The thumb piece for a mains switch that sits far back in the case, 3,000 a year, pushes a rod joint: a nylon cylinder 7.5 mm across with a 3.2 mm square socket, 5 mm deep, in its slit front end. Taking the front panel's face as datum, that end lies level with it while the unit is on, comes 2.5 mm forward when off and goes 1.5 mm back when pushed home; the switch provides stops, latch and return spring. The panel is 3 mm thick with an opening of 21 x 16 mm, 1.5 mm corner radii, centred on the joint. Behind it there is 10 mm from the axis downward and 12 mm to the right, up to 11.5 mm behind the panel's face. The piece goes on the joint before the panel is fitted, must stay proud at every position, and must not come out through the panel if pulled.

Travel sets the length. The face stands 3.5 mm proud when on, so 6 mm when off and 2 mm when pushed home. The shell is 12 mm long: when off it still reaches 6 mm behind the panel's face, so it never leaves the opening, and pushed home it ends at 10 mm, inside the room given.

It measures 20 x 15 mm at the rim, 0.5 mm a side less than the opening. Two lips at the rear edge, above and below, reach 0.9 mm behind the panel. They stay 2 mm clear of it in normal use, so the switch's stops do the work and the lips only catch a pull.

Inside, a cross of ribs seats on the joint's end and takes the thumb's push. From it a cross-shaped peg, 3.3 mm across and 5 mm long, presses into the 3.2 mm socket; the slit joint springs, so it goes on by hand.

It is moulded in ABS with 1.8 mm walls. Thin crossed ribs instead of a solid peg avoid a sink mark on the visible face.

CAD program (FreeCAD, mm):

```python
"""Power button. The origin is the middle of its visible face, with z out toward the user and y up; the panel's face lies at z = -3.5 when on."""

import math

import FreeCAD as App
import Part
from FreeCAD import Vector

EDGE_R = 0.5
ROOT_R = 0.3
LIP_W, LIP_OUT, LIP_T = 10, 1.4, 1  # lips behind the panel keep the button in
BUTTON = (20, 15)
BUTTON_OUT = 3.5
BUTTON_L = 12
BUTTON_WALL = 1.8
RIB_T = 1.1
PEG = 3.3
JOINT_D = 7.5
PEG_GRIP = 5
FRONT_JOINT_Y = 0
pair = lambda middle, apart: (middle - apart / 2, middle + apart / 2)


def outline(size, z, r=0):
    """Centred rectangle at height z, with corners of radius r."""
    x, y = size[0] / 2 - r, size[1] / 2 - r
    corners = [Vector(x, y, z), Vector(-x, y, z), Vector(-x, -y, z), Vector(x, -y, z)]
    if not r:
        return Part.makePolygon(corners + corners[:1])
    arcs = [
        Part.makeCircle(r, c, Vector(0, 0, 1), 90 * i, 90 * (i + 1))
        for i, c in enumerate(corners)
    ]
    edges = []
    for arc, following in zip(arcs, arcs[1:] + arcs[:1]):
        start = arc.valueAt(arc.LastParameter)
        end = following.valueAt(following.FirstParameter)
        edges += [arc, Part.LineSegment(start, end).toShape()]
    return Part.Wire(edges)


def drafted(size, start, end, r=0, draft=0.5):
    """Moulded block or pocket of one size at start, narrowing toward end."""
    inset = abs(end - start) * math.tan(math.radians(draft))
    end_size = [s - 2 * inset for s in size]
    end_r = r - inset if r else 0
    return Part.makeLoft(
        [outline(size, start, r), outline(end_size, end, end_r)], True, True
    )


def round_top(solid, r):
    """Fillet all edges of the highest face."""
    top = max(solid.Faces, key=lambda face: face.CenterOfMass.z)
    return solid.makeFillet(r, top.Edges)


button = round_top(drafted(BUTTON, -BUTTON_L, 0, 1), EDGE_R)
pocket = drafted([s - 2 * BUTTON_WALL for s in BUTTON], -BUTTON_L, -BUTTON_WALL, EDGE_R)
button = button.cut(round_top(pocket, ROOT_R))

for v in pair(0, BUTTON[1]):
    lip = drafted((LIP_W, 2 * LIP_OUT), -BUTTON_L, -BUTTON_L + LIP_T, EDGE_R, 1)
    button = button.fuse(lip.translated(Vector(0, v, 0)))

for rib in ((JOINT_D, RIB_T), (RIB_T, JOINT_D)):
    button = button.fuse(drafted(rib, -BUTTON_WALL, -BUTTON_OUT - FRONT_JOINT_Y))

for x, y in ((PEG, RIB_T - 0.1), (RIB_T - 0.1, PEG)):
    corner = Vector(-x / 2, -y / 2, -BUTTON_OUT - FRONT_JOINT_Y - PEG_GRIP)
    button = button.fuse(Part.makeBox(x, y, PEG_GRIP, corner))

result = button.removeSplitter()
Part.show(result)
```
